- The floor of a camera mount's yoke. It joins two upright side plates to the hub that turns them.
- Measure from the pan axis and the plate's underside, z = 0.
- Hub below: a pilot 12.65 mm across and 2 mm high; four 6-32 threads on a 19.56 mm circle, at 45° to x. The shaft's screw head, 4.5 mm across, rises to z = 2.9.
- Side plates: 6.35 mm thick, inner faces at y = ±15.875. Each has two slots, 12.8 x 6.45 mm, centred at x = ±15.875, z = 3.2, and a 3 mm hole between them for a No. 4 screw that stands 6.35 mm out of the inner face. The slots are routed to the measured sheet, 0.1 mm over its thickness.
- A servo's lug comes down to z = 7.3 near x = -20.
- Loads: 1.19 N m about the axis, and an 80 N side push 69 mm up.
- 1,000 a year, dry rooms.

Under the servo there is room for one 6.35 mm sheet, and the slots ask for the same thickness. So the plate is routed ABS, and its own tabs make the joints.

Four tabs, 12.7 mm wide, reach through to the side plates' outer faces, 44.45 mm over all. Between them the edge stops at y = ±15.875, and the side plates are drawn up against it. The router leaves a radius in inside corners, so a 1.4 mm relief clears each one.

A 12.7 mm hole takes the hub's pilot and clears the shaft's screw. Four 3.7 mm holes pass the hub screws.

Each edge between the tabs gets a 2.3 mm pilot hole for a thread-forming screw. It is 7.2 mm deep, which takes the screw's 6.35 mm and leaves 1.6 mm of plastic before the centre hole.

CAD program (CadQuery, mm):

```python
"""Floor plate. Drawn with its underside up, the side that the hub enters."""

import cadquery as cq

PLATE = 6.35
TAB_W = 12.7
TAB_LEAD = 0.3
RELIEF_D, RELIEF_AT = 1.4, 0.45  # a drilled relief, so far from both walls, clears each corner of a tab joint
LEAD_IN = 0.3  # chamfer on the centre hole
NO6_CLEAR = 3.7
FORMING_PILOT = 2.3
FLOOR_HOLE_DEPTH = 7.2
HUB_CIRCLE = 19.56
PILOT_HOLE = 12.7
YOKE_GAP = 31.75
FLOOR_TAB_X = 15.875
YOKE_IN = YOKE_GAP / 2
YOKE_OUT = YOKE_IN + PLATE


def blind_hole(y, d, depth):
    """A drilled hole with its 118 degree point, from y towards the plate's axis; depth is to the end of the full diameter."""
    return (
        cq.Workplane("XY", origin=(0, 0, PLATE / 2))
        .polyline([(0, y), (d / 2, y), (d / 2, y - depth), (0, y - depth - 0.3 * d)])
        .close()
        .revolve(360, (0, 0), (0, 1))
    )


plate = (
    cq.Workplane("XY")
    .rect(2 * FLOOR_TAB_X, YOKE_GAP)
    .extrude(PLATE)
    .union(
        cq.Workplane("XY")
        .rarray(2 * FLOOR_TAB_X, 1, 2, 1)
        .rect(TAB_W, 2 * YOKE_OUT)
        .extrude(PLATE)
    )
)

# Chamfers the corners of the tabs, then their upper edges.
plate = plate.faces(">Y or <Y").edges("|Z").chamfer(TAB_LEAD)
plate = plate.faces(">Y or <Y").edges(">Z").chamfer(TAB_LEAD)

plate = (
    plate.copyWorkplane(cq.Workplane("XY", origin=(0, 0, PLATE)))
    .rarray(2 * (FLOOR_TAB_X - TAB_W / 2 - RELIEF_AT), 2 * (YOKE_IN + RELIEF_AT), 2, 2)
    .hole(RELIEF_D)
    .pushPoints([(0, 0)])
    .cskHole(PILOT_HOLE, PILOT_HOLE + 2 * LEAD_IN, 90)
    .polarArray(HUB_CIRCLE / 2, 45, 360, 4)
    .hole(NO6_CLEAR)
)

floor_hole = blind_hole(YOKE_IN, FORMING_PILOT, FLOOR_HOLE_DEPTH)
plate = plate.cut(floor_hole).cut(floor_hole.mirror("XZ"))

result = plate
```
